Mud and salt spray must stay out of the two valve ports of a mini bike pump, and the cover must never get lost. Measured from the middle of the head's flat front, which is 13.5 mm wide and reaches 14.5 mm up, the ports lie 6 mm above (8.5 mm bore) and 6 mm below (6.8 mm bore) in a 2 mm wall with rubber behind it, and their mouths flare by 0.7 mm a side over the first 0.7 mm; a hook sits 16.3 mm below and 9 mm behind the front, 4 mm wide, with a 2.2 mm round seat and a 1.2 mm opening. A cold or gloved finger has to open the cover and swing it right out of the way, thousands of times, and we need 200,000 a year.

Everything here has to bend or grip, so the whole cover is one shot of TPE: flap, plugs, strap and anchor.

The plugs are 9.1 and 7.4 mm across, 0.3 mm a side over their ports. They are hollow, with walls of about 1.6 mm, so they give way as they enter, and their chamfered ends find the holes. Between the port's flare and the plug's chamfer, the full squeeze acts on 0.8 mm of length. They are 2 mm long, as deep as the wall, and so don't press on the rubber behind.

The flap is 13 mm wide and 2.4 mm thick. A 7 mm tab stands 2.5 mm above the head's top for the finger. Below, the flap narrows into a strap 9 mm wide and 1.6 mm thick, thin enough to fold back. It ends in an eye, 4.4 mm wide to clear the hook, crossed by a 2 mm bar. The soft bar squeezes through the 1.2 mm opening and then turns in its seat.

CAD program (OpenSCAD, mm):

```openscad
// Dust cap. The origin is midway between the ports' axes, 22 mm behind the head's front; X points back and Z up.

$fn = 96;

FRONT = -22;
HOOK_X = -13;
HOOK_Z = -16.3;
HOOK_HALF = 2;
BAR_D = 2;
STRAP_HALF = 4.5;
EYE_L = 2.8;
TAB_TOP = 17;
PORT_Z = 6;
SCHRADER = 7.7;  // valve stems: Schrader 8V1 and Presta
PRESTA = 6;
PORTS = [[PORT_Z, SCHRADER], [-PORT_Z, PRESTA]];
PORT_PLAY = 0.8;
WALL = 2;

FLAP_T = 2.4;
FLAP_ROUND = 1.4;
STRAP_R = 0.8;     // half the strap's thickness
STRAP_BEND = 3.5;
eps = 0.01;

// Draws in Y and Z, extrudes along X
module on_yz(x) {
    translate([x, 0, 0]) rotate([90, 0, 90]) children();
}

// Flap, narrowing into the strap
module flap_outline() {
    hull() {
        offset(r = 3.5) offset(delta = -3.5)
            polygon([[-3, -13], [3, -13], [6.5, -10], [6.5, 12], [-6.5, 12], [-6.5, -10]]);
        polygon([[-3, -13], [3, -13], [0, 0]]);  // the lower corners stay sharp
    }
}

module flap() {
    on_yz(FRONT - FLAP_T) hull() {
        translate([0, 0, FLAP_ROUND])
            linear_extrude(FLAP_T - FLAP_ROUND) flap_outline();
        for (a = [5:5:90])
            translate([0, 0, FLAP_ROUND * (1 - sin(a))])
                linear_extrude(eps)
                    offset(delta = -FLAP_ROUND * (1 - cos(a))) flap_outline();
    }
}

// finger tab
module tab() {
    on_yz(FRONT - 0.6 - 1.5)
        translate([0, TAB_TOP - 4, 0])
            linear_extrude(1.5)
                offset(r = 2.5) offset(delta = -2.5) square([7, 8], center = true);
}

// Strap's centre line in X and Z, with a rounded bend
strap_top = [FRONT - 1.3, -7];
strap_corner = [FRONT - 1, HOOK_Z + 0.6];
strap_end = [HOOK_X, HOOK_Z];
to_top = strap_top - strap_corner;
to_end = strap_end - strap_corner;
a_top = atan2(to_top[1], to_top[0]);
a_end = atan2(to_end[1], to_end[0]);
a_mid = (a_top + a_end) / 2;
bend_centre = strap_corner
    + STRAP_BEND / sin((a_top - a_end) / 2) * [cos(a_mid), sin(a_mid)];
bend_from = a_top + 90;
bend_to = a_end + 270;
bend_steps = 32;
strap_line = concat(
    [strap_top],
    [for (i = [0:bend_steps])
        let (a = bend_from + (bend_to - bend_from) * i / bend_steps)
        bend_centre + STRAP_BEND * [cos(a), sin(a)]],
    [strap_end]
);

module strap() {
    rotate([90, 0, 0])
        linear_extrude(2 * STRAP_HALF, center = true)
            for (i = [0:len(strap_line) - 2])
                hull() {
                    translate(strap_line[i]) circle(r = STRAP_R);
                    translate(strap_line[i + 1]) circle(r = STRAP_R);
                }
}

// Eye and bar for the hook
module eye() {
    translate([HOOK_X, 0, HOOK_Z])
        cube([2 * EYE_L, 2 * HOOK_HALF + 0.4, 4], center = true);
}

module bar() {
    translate([HOOK_X, 0, HOOK_Z]) rotate([90, 0, 0])
        cylinder(h = 2 * STRAP_HALF, d = BAR_D, center = true);
}

// Plugs that grip the ports
module plug(stem) {
    r = (stem + PORT_PLAY) / 2 + 0.3;
    rotate_extrude()
        polygon([[0, -eps], [r, -eps], [r, WALL - 0.5], [r - 0.5, WALL], [0, WALL]]);
}

module hollow(stem) {
    r = stem / 2 - 0.9;
    cylinder(h = 4, r1 = r, r2 = r + 4 * tan(2));
}

difference() {
    union() {
        flap();
        tab();
        difference() {
            strap();
            eye();
        }
        bar();
        for (p = PORTS)
            on_yz(FRONT) translate([0, p[0], 0]) plug(p[1]);
    }
    for (p = PORTS)
        on_yz(FRONT) translate([0, p[0], 0]) hollow(p[1]);
}
```
